A height-adjustable handrail slides in an upright post, and this is the post's body. It stands in a round steel foot, on a floor 12 mm above the deck, in a socket that is bored to suit and whose rim is 26 mm above the deck. Its top is at 525 mm. Two plastic guides, 53.8 and 53.5 mm across, fill it; the upper one stays put and is held by an M4 screw from the side at 440 mm. On the same side, at 485 mm, a threaded steel boss of 31.75 mm diameter for a clamp lever must be let into the wall. A patient may push the raised rail sideways with 500 N at 1,160 mm above the deck. Indoors, 120 a year.

The guides ask for a 54 mm bore and the push for a stiff section, so I take round S355 tube, 60 x 3 mm. Just above the foot the moment is 500 N x 1,134 mm = 567 N·m, which gives 78 MPa. Steel also welds to the foot and the boss.

Measured across, the bore leaves the fixed guide 0.2 mm of play and the sliding one 0.5 mm.

From the socket's floor to the top is 513 mm, cut square. Two holes go through one wall only. The larger, 32 mm and 40 mm below the top, takes the boss with 0.25 mm to spare; once welded in, the boss makes up for the metal that was cut away. The smaller, 4.5 mm and 85 mm below the top, clears the M4 screw.

Both holes lie on one line, so the tube is clamped and drilled in a single setting.

The part in build123d (millimetres):

```python
"""Post tube, upright along z. Its lower end is z = 0 and stands on the socket's floor, 12 mm above the deck; DECK_Z and POST_TOP are heights above the room's floor."""

import math
from build123d import *

CLEAR = {3: 3.4, 4: 4.5, 5: 5.5, 6: 6.6, 8: 9, 10: 11, 12: 13, 20: 21}
DECK_Z = 290
POST_TOP = 815
POST_D = 60
POST_WALL = 3
POST_BOSS = 31.75
POST_FLOOR = 12
KEEPER = 85
X = Vector(1, 0, 0)
UP = (Align.CENTER, Align.CENTER, Align.MIN)


def ring(outer, inner=0):
    return Face(Wire.make_circle(outer / 2), [Wire.make_circle(inner / 2)] if inner else [])


def boss(spots, way, d, long, mode=Mode.ADD):
    """Cylinders on the part being built, from each spot along way."""
    with Locations(*[Plane(Vector(spot), z_dir=way) for spot in spots]):
        Cylinder(d / 2, long, align=UP, mode=mode)


def drill(spots, way, d, depth):
    boss(spots, way, d, depth, Mode.SUBTRACT)


long = POST_TOP - DECK_Z - POST_FLOOR
with BuildPart() as p:
    extrude(ring(POST_D, POST_D - 2 * POST_WALL), long)
    drill([(POST_D / 2, 0, long - 40)], -X, math.ceil(POST_BOSS), 12)
    drill([(POST_D / 2, 0, long - KEEPER)], -X, CLEAR[4], 6)

result = p.part
```
